A drone's landing leg, a 25 × 22 mm carbon tube, splays outward by 20.3° from the vertical and has to be fixed under a flat hub plate; 300 sockets are needed a year. From the point where the leg's axis meets the plate, M3 screws come down through it 13.1 mm inboard and 24.9 mm outboard, 19 mm to each side, and reach 5 mm below it. The plate ends 29.9 mm outboard. The tube starts 8 mm down its axis and has a 4.1 mm cross hole, fore and aft, at 37 mm. A hard landing pushes the foot up with 310 N, 198 mm outboard, and a propeller's tip passes 46 mm outboard, 44 mm below the plate.

The landing tips the socket about the plate's outer edge, 1 mm short of its own: 310 N × 168 mm = 52 N m. The inner screws, 43 mm from that edge, take nearly all of it, about 0.60 kN each, or 119 MPa in an M3. That is safe, so four screws are enough.

I mill the piece from 6061. The top is a block 46 mm wide, cut at 20.3° so that it lies flat on the plate, with four M3 threads square to that face. Below it a barrel of 31 mm runs to 45 mm along the leg. Its outer edge stays more than 15 mm from the propeller.

The bore is 25 mm up to a shoulder at 8 mm, where the tube stops, and 20 mm beyond. A 1.5 mm slit on the inboard side and an M4 screw close the barrel on the tube. A 4 mm pin hole at 37 mm goes through both walls, so the leg can't turn or drop out if the clamp slackens.

The part in CadQuery (millimetres):

```python
"""Leg socket. Along the leg, with z up and x outward; its slanted top lies under the lower plate."""

import math
import cadquery as cq

ARM_Z = 572
TUBE_D = 25
M4_CLEAR = 4.5
BREAK = 0.5  # lead-in chamfers
SEAT_H = 30
LOWER_T = 3
HUB_BOTTOM = -SEAT_H / 2 - LOWER_T
SIDE_SEAT_W = 46
SIDE_SCREW_Y = 19
LEG_SCREW_X = (140, 178)
SKID_X = 351
FOOT_D = 38
LEG_ANGLE = 20.3
LEG_DROP = ARM_Z + HUB_BOTTOM - FOOT_D / 2
LEG_TOP_X = SKID_X - LEG_DROP * math.tan(math.radians(LEG_ANGLE))
BARREL_R, BARREL_L, LEG_STOP, LEG_WAY, LEG_TAP_DEPTH = 15.5, 45, 8, 20, 9
WEDGE_END, WEDGE_DEPTH, LEG_LUG_W, LEG_LUG_U, LEG_SLIT, LEG_CLAMP = 29, 16, 14, -26, 1.5, (-20.5, 37)
LEG_PIN_D = 4
LEG_SCREWS = [(x, y) for x in LEG_SCREW_X for y in (-SIDE_SCREW_Y, SIDE_SCREW_Y)]
LEG_TAPS = [(x - LEG_TOP_X, y) for x, y in LEG_SCREWS]

angle = math.radians(LEG_ANGLE)
top_plane = cq.Plane(
    origin=(0, 0, 0),
    xDir=(math.cos(angle), 0, -math.sin(angle)),
    normal=(math.sin(angle), 0, math.cos(angle)),
)

# Barrel with its clamping lug
lug = (
    cq.Workplane("XY", origin=(0, 0, -BARREL_L))
    .center(LEG_LUG_U / 2, 0)
    .rect(-LEG_LUG_U, LEG_LUG_W)
    .extrude(BARREL_L - WEDGE_DEPTH)
    .edges("|Z and <X")
    .fillet(2)
)
barrel = (
    cq.Workplane("XY", origin=(0, 0, -BARREL_L))
    .circle(BARREL_R)
    .extrude(BARREL_L - WEDGE_DEPTH)
    .union(lug)
    .edges("|Z")
    .edges(cq.selectors.BoxSelector((-BARREL_R, -LEG_LUG_W, -BARREL_L), (0, LEG_LUG_W, 0)))
    .fillet(5)
)

# Wedge, cut off along the slanted top
wedge = (
    cq.Workplane("XY")
    .center((LEG_LUG_U + WEDGE_END) / 2, 0)
    .rect(WEDGE_END - LEG_LUG_U, SIDE_SEAT_W)
    .extrude(WEDGE_DEPTH, both=True)
    .edges("|Z and <X")
    .chamfer(6)
    .edges("|Z and >X")
    .fillet(3)
)
above = cq.Workplane(top_plane).rect(3 * BARREL_L, 3 * BARREL_L).extrude(BARREL_L)
part = wedge.union(barrel).cut(above)

# Tube bore with its stop and lead-in
part = (
    part.faces("<Z")
    .workplane(origin=(0, 0, -BARREL_L))
    .cboreHole(LEG_WAY, TUBE_D, BARREL_L - LEG_STOP)
    .faces("<Z")
    .workplane(origin=(0, 0, -BARREL_L))
    .cskHole(LEG_WAY, TUBE_D + 2 * BREAK, 90)
)

# Clamp slit, clamp screw and cross pin
slit = cq.Workplane("XY").box(-LEG_LUG_U, LEG_SLIT, 3 * BARREL_L).translate((LEG_LUG_U / 2, 0, 0))
clamp = cq.Workplane("XZ", origin=(LEG_CLAMP[0], 0, -LEG_CLAMP[1]))
clearance = clamp.circle(M4_CLEAR / 2).extrude(LEG_LUG_W)
thread = clamp.circle(4 / 2).extrude(-LEG_LUG_W)
pin = (
    cq.Workplane("XZ", origin=(0, 0, -LEG_CLAMP[1]))
    .circle(LEG_PIN_D / 2)
    .extrude(2 * BARREL_R, both=True)
)
part = part.cut(slit).cut(clearance).cut(thread).cut(pin)

# Tapped holes, square to the slanted top
taps = cq.Workplane(top_plane).pushPoints(LEG_TAPS).circle(3 / 2).extrude(-LEG_TAP_DEPTH)

result = part.cut(taps)
```
